A drone's bumper keeps walls off its propellers. This piece carries one side of the bumper's lower tier at one corner. The datum is the motor's axis, with x outward along the arm; sizes are in mm.

1. Posts stand on it at (91, 0) and (37.0, 83.1), each with an M3 screw from below.
2. Inboard, it enters a mouth in the frame's rib. The rib's neck there is 2 thick and ends at x 29.5.
3. An M3 screw at (51.5, 0) clamps it under the arm.
4. A second piece, turned over for the other side, shares the mouth, that screw and the post at (91, 0). The two may stack 4 high.
5. Leg plates rise beside the neck inboard of x 24.5.
6. The propeller's radius is 63.5, and it turns 26 above. Walls must stay 20 from its tips.
7. A 1.06 kg craft bumps walls at 1 m/s: 0.53 J.
8. 12,000 a year.

Both posts lie 91 mm from the motor, so the strip between them is an arc about that axis. Its outer edge, at 95.5 mm, keeps a wall 32 mm from the blade tips.

Arc and spoke are one piece of 2 mm polycarbonate, which bends in a crash where acrylic would crack. Laid flat, the 9 mm strip is (9/2)² = 20 times as stiff against a wall as it would be on its thin side. The width also leaves 2.9 mm of land round each M3 hole. Whether it takes the 0.53 J bump is to be tested.

The spoke runs inward to x 26 and ends in a fork, 2.3 mm wide, that straddles the rib's neck with 0.3 mm to spare at its root. With the clamp screw, this stops it turning. A 6 mm radius eases the inner corner between spoke and arc. The piece is flat and plain on both faces, so one routed shape serves both sides. A laser would char the edges of 2 mm polycarbonate. A 1 mm cutter finishes the fork's root: the 0.5 mm radii that it leaves in the corners clear the neck by 0.1 mm.

The part in CadQuery (millimetres):

```python
"""Lower guard arc."""

import math
import cadquery as cq

SHEET = 2
CUT_PLAY = 0.3
M3_CLEAR = 3.2
MOTOR_R = 116.5
TIP_SCREW_R = 168
HOOK_THROAT = 146
LEG_STEP = 141
GUARD_R, GUARD_W, GUARD_SPAN = 91, 9, 66


def polar(radius, angle):
    return radius * math.cos(math.radians(angle)), radius * math.sin(math.radians(angle))


ends = [polar(GUARD_R, angle) for angle in (0, GUARD_SPAN)]
fork = LEG_STEP + 1.5 - MOTOR_R
inner, outer = GUARD_R - GUARD_W / 2, GUARD_R + GUARD_W / 2
corner = (math.sqrt(inner**2 - (GUARD_W / 2) ** 2), GUARD_W / 2)

# Spoke and arc in one outline, with round ends on the arc.
part = (
    cq.Workplane("XY")
    .moveTo(fork, -GUARD_W / 2)
    .lineTo(GUARD_R, -GUARD_W / 2)
    .tangentArcPoint((outer, 0), relative=False)
    .threePointArc(polar(outer, GUARD_SPAN / 2), polar(outer, GUARD_SPAN))
    .tangentArcPoint(polar(inner, GUARD_SPAN), relative=False)
    .threePointArc(polar(inner, GUARD_SPAN / 2), corner)
    .lineTo(fork, GUARD_W / 2)
    .close()
    .extrude(SHEET)
)
part = part.edges("|Z").edges(cq.selectors.NearestToPointSelector((*corner, SHEET / 2))).fillet(6)
part = part.edges("|Z and <X").fillet(1.5)

# The forked end straddles the neck of the rib's hook.
throat = (
    cq.Workplane("XY")
    .center(HOOK_THROAT + CUT_PLAY - MOTOR_R - GUARD_W / 2, 0)
    .rect(GUARD_W, SHEET + CUT_PLAY)
    .extrude(SHEET)
)
holes = (
    cq.Workplane("XY")
    .pushPoints([(TIP_SCREW_R - MOTOR_R, 0), *ends])
    .circle(M3_CLEAR / 2)
    .extrude(SHEET)
)

result = part.cut(throat).cut(holes)
```
